Design the support that holds the turns of an RF coil apart inside an ion source. Four stand round the coil, 90° apart, and one pattern must fit all four places.

- Coil: 6.35 mm tube on a mean radius of 135 mm, 3.5 turns at 16 mm pitch, 0.6 kg. It is already welded in when the combs go on.
- Each comb is screwed to the flat side of an earthed post by two M4 screws at a radius of 172 mm, 34 mm apart along the source's axis. The post's inner edge is at 164 mm.
- The posts' screws are all at one height, while the coil climbs 4 mm from comb to comb.
- A quartz cup of 125 mm radius slides in along the axis and must not strike the coil.
- Behind the posts, water tubes begin at a radius of 192 mm.
- Coil voltage: an estimated 1.6 kV peak at 2 MHz.
- Vacuum, up to 350 °C.
- 160 a year.

Voltage, vacuum and 350 °C together call for alumina. The comb is a flat 6 mm plate, pressed and fired, with no threads.

- **Notches:** four, at the coil's 16 mm pitch and 7 mm wide, take the tube with 0.3 mm each side. They open toward the axis, so the comb slides onto the finished coil from outside.
- **Radial length:** 51 mm, from a radius of 127 to 178 mm. Pulled back 12 mm to clear the turns, the heel reaches 190 mm and still passes the water tubes.
- **Tips:** they stand 2 mm from the cup and 4.8 mm inside the tube, so the cup meets ceramic before copper.
- **Screw slots:** the coil's climb puts the combs up to 6 mm above or below the middle of their screws. Slots with 8 mm of travel each way let one pattern serve all four.
- **Insulation:** from tube to post the path over the ceramic is 164 - 138 = 26 mm.

The model, in OpenSCAD:

```openscad
// Coil comb. Its slots let each comb follow the coil's pitch.
// x points away from the source's axis and is 0 at the screws' radius of 172; y runs along that axis.

$fn = 96;

clear_4 = 4.5;  // clearance hole
tube_d = 6.35;
post_r = 172;
coil_r = 135;
coil_pitch = 16;
comb_t = 6;
comb_l = 68;
comb_heel = 6;
notches = 4;
notch_w = 7;
comb_screw_pitch = 34;
comb_tip_r = 127;  // the tips guide the cup past the coil
corner_r = 2;

// Slot along x, centred; length is between the centres of its ends
module slot(length, width) {
    hull()
        for (x = [-length / 2, length / 2])
            translate([x, 0]) circle(d = width);
}

module comb_profile() {
    difference() {
        translate([comb_tip_r - post_r + corner_r, -comb_l / 2 + corner_r])
            offset(r = corner_r)
                square([post_r + comb_heel - comb_tip_r - 2 * corner_r,
                        comb_l - 2 * corner_r]);

        for (i = [0 : notches - 1])
            translate([comb_tip_r - post_r, (i - (notches - 1) / 2) * coil_pitch])
                slot(2 * (coil_r - comb_tip_r) + tube_d - notch_w, notch_w);

        for (y = [-comb_screw_pitch / 2, comb_screw_pitch / 2])
            translate([0, y]) rotate(90) slot(coil_pitch, clear_4);
    }
}

linear_extrude(height = comb_t, center = true) comb_profile();
```
